A battery pack of about 0.6 kg sits upright in a bay of a mower, on the cover that closes the bay from below. Above it, a gap of 3.6 mm remains to the bay's ceiling. Carriers turn the carton over and the mower jolts over roots, so the pack must not knock about or work its plug loose. Fill that gap. The pack's top is flat, 101 x 41.6 mm, with a plug of 16 x 8 mm in its middle, which is our datum. One pad goes near each end, centred 39 mm from the datum. It stays on the pack when an owner pulls the battery out. Parts vary by some tenths of a millimetre, and closing the cover must stay easy. Two per machine, 40,000 a year.

Only something soft can fill a gap that varies and still let the cover close by hand, so the pad is foam. It is 4.5 mm thick and is squeezed to 3.6 mm. That is 20%, and the 0.9 mm of squeeze is more than the few tenths by which the parts vary.

The outline is 14 x 30 mm. Around its place this leaves about 4.5 mm to the pack's end and 5.8 mm to each side, so the foam can't catch on the bay's walls as the pack slides in. The 6 mm corners give no points to peel, since the pad is glued to the pack.

Turned over, the pack presses with 6 N on two pads of 390 mm², about 8 kPa. A soft packing foam gives less than that at 20% squeeze and would let the pack off its cover, so the foam to order is one that gives about 15 kPa there. Both pads then push back with 12 N, which a hand on the cover still overcomes easily. A steel-rule die cuts the pads from sheet.

The part in FreeCAD (millimetres):

```python
"""Battery pad. The origin is the middle of its glued underside, 39 mm from the datum at the plug; z points up to the bay's ceiling."""

import FreeCAD as App
import Part
from FreeCAD import Vector

PAD = (-7, 7, -15, 15, 6)
PAD_T = 4.5

x0, x1, y0, y1, radius = PAD
pad = Part.makeBox(x1 - x0, y1 - y0, PAD_T, Vector(x0, y0, 0))
pad = pad.makeFillet(radius, [e for e in pad.Edges if e.BoundBox.ZLength > PAD_T / 2])

result = pad
Part.show(result)
```
